- Removable rear cover of a small robot's leg. It keeps the ankle servo in place and comes off when the servo is changed.
- Datum: the servo's shaft axis, which points to the rear through the cover; z up.
- Servo: its rear face bears on the cover. From that face stands a gear cover 11.6 mm across, with a 5.5 mm wide round bump centred 6 mm above the axis. Its upper ear ends at z 21 and has a 2.2 mm hole at z 19, with a fixed plate, 2.7 mm thick, and then a fixed M2 nut in front of it, and a spacer, 4 mm across and 3.5 mm long, behind it.
- Leg side walls: 12.4 mm apart, 2.7 mm thick, each with four notches, 2.7 mm wide at 5.4 mm pitch, centred at z 13.5 and open to the rear.
- Top plate: underside at z 27, two 2.6 mm fingers 5.4 mm apart.
- Load: 2.8 N rearward, if the robot hangs by its foot.
- Yearly quantity 1,000; dry rooms.

A cover that is glued would trap the servo, so this one slips into place and one M2 screw holds it. The screw passes a 2.2 mm hole at z 19 and goes on through the spacer, the servo's ear and the fixed plate to the nut, so cover and servo are secured together.

It is laser-cut from 2.7 mm MDF. Four fingers a side, 2.6 mm wide, enter the side walls from behind, and two notches slip over the top plate's fingers. They take side loads and leave the screw only the rearward pull. Its 2.8 N act at the axis and pry the ear about its end at z 21, so the screw takes at most 2.8 × 21 / (21 − 19) = 29 N, which is little for an M2 steel screw.

Between its fingers the piece is 12.2 mm wide, which leaves 0.1 mm of play at each side wall. At 12.4 mm, exactly the gap between the walls, it would have no play and could jam. The fingers are 2.8 mm long, so their ends are still flush with the walls' outer faces.

The gear cover is nearly as wide as the leg. A full hole round it would leave 6.1 − 5.9 = 0.2 mm of wood at each side. So the piece ends 3.2 mm above the axis and sits over the gear cover like a saddle, with 0.1 mm of play and a slot for the bump. The saddle's two lower tips are still only 1.1 mm wide, and need care in handling.

CAD program (FreeCAD, mm):

```python
"""Leg rear. The leg's cover, not glued: it saddles the ankle servo's gear cover, and one screw through the upper ear holds both.

Drawn flat, with the shaft axis at the origin: Y is the brief's z, and Z runs forward through the sheet from its rear face."""

import FreeCAD as App
import Part
from FreeCAD import Vector

T = 2.7  # thin MDF, a stock size in Korea; set to each batch of sheet, as the laser's kerf is
LEG_FINGER = T
GLUE_PLAY = 0.1  # comes off the width of each finger
M2_HOLE_D = 2.2
SERVO_L = 23
SERVO_NOSE = 6.5  # shaft to the near end of the case
EAR_PITCH = 28
COVER_D = 11.6
BUMP_D, BUMP_AT = 5.5, 6
SERVO_MID = SERVO_L / 2 - SERVO_NOSE
EAR_HOLES = (SERVO_MID - EAR_PITCH / 2, SERVO_MID + EAR_PITCH / 2)
SEAT_PLAY = 0.1  # a side, round a bought part in its cut-out
LEG_W = 12.4
SLIP_PLAY = 0.1  # a side, between the cover and the leg's side walls
LEG_UP = 27
LEG_END_FINGERS = 2
LEG_REAR_FINGERS, LEG_REAR_ROW = 4, LEG_UP / 2
LEG_REAR_LOW = 3.2


def panel(x0, x1, y0, y1):
    return Part.makeBox(x1 - x0, y1 - y0, T, Vector(x0, y0, 0))


def row(middle, count, width):
    """The middles of a row of fingers or notches, one width apart."""
    return [middle + (2 * i - count + 1) * width for i in range(count)]


def fingers(middles, count, width, depth=T):
    """Rows of fingers along Y, one sheet deep unless told."""
    w = width - GLUE_PLAY
    return [panel(x - depth / 2, x + depth / 2, y - w / 2, y + w / 2)
            for x, middle in middles for y in row(middle, count, width)]


def notches(middles, count, width):
    """Rows of notches or slots along X that take the fingers."""
    return [panel(x - width / 2, x + width / 2, y - T / 2, y + T / 2)
            for middle, y in middles for x in row(middle, count, width)]


def holes(places, diameter):
    return [Part.makeCylinder(diameter / 2, T, Vector(x, y, 0)) for x, y in places]


def both_sides(half_width, y):
    """The middles of the two joint strips just outside half_width."""
    return [(side * (half_width + T / 2), y) for side in (1, -1)]


def keyhole():
    """Takes a servo's gear cover."""
    cover = Part.makeCylinder(COVER_D / 2 + SEAT_PLAY, T)
    r = BUMP_D / 2 + SEAT_PLAY
    sides = Part.makePolygon([Vector(-r, BUMP_AT, 0), Vector(-r, 0, 0), Vector(r, 0, 0), Vector(r, BUMP_AT, 0)])
    end = Part.Arc(Vector(r, BUMP_AT, 0), Vector(0, BUMP_AT + r, 0), Vector(-r, BUMP_AT, 0)).toShape()
    bump = Part.Face(Part.Wire(sides.Edges + [end])).extrude(Vector(0, 0, T))
    return [cover, bump]


rear = panel(SLIP_PLAY - LEG_W / 2, LEG_W / 2 - SLIP_PLAY, LEG_REAR_LOW, LEG_UP + T)
rear = rear.multiFuse(fingers(both_sides((LEG_W - SLIP_PLAY) / 2, LEG_REAR_ROW), LEG_REAR_FINGERS, LEG_FINGER, T + SLIP_PLAY))  # flush with the walls' outer faces
rear = rear.removeSplitter()

cutouts = notches([(0, LEG_UP + T / 2)], LEG_END_FINGERS, LEG_FINGER)
cutouts += keyhole()
cutouts += holes([(0, EAR_HOLES[1])], M2_HOLE_D)
for cutout in cutouts:
    rear = rear.cut(cutout)

result = rear.removeSplitter()
Part.show(result)
```
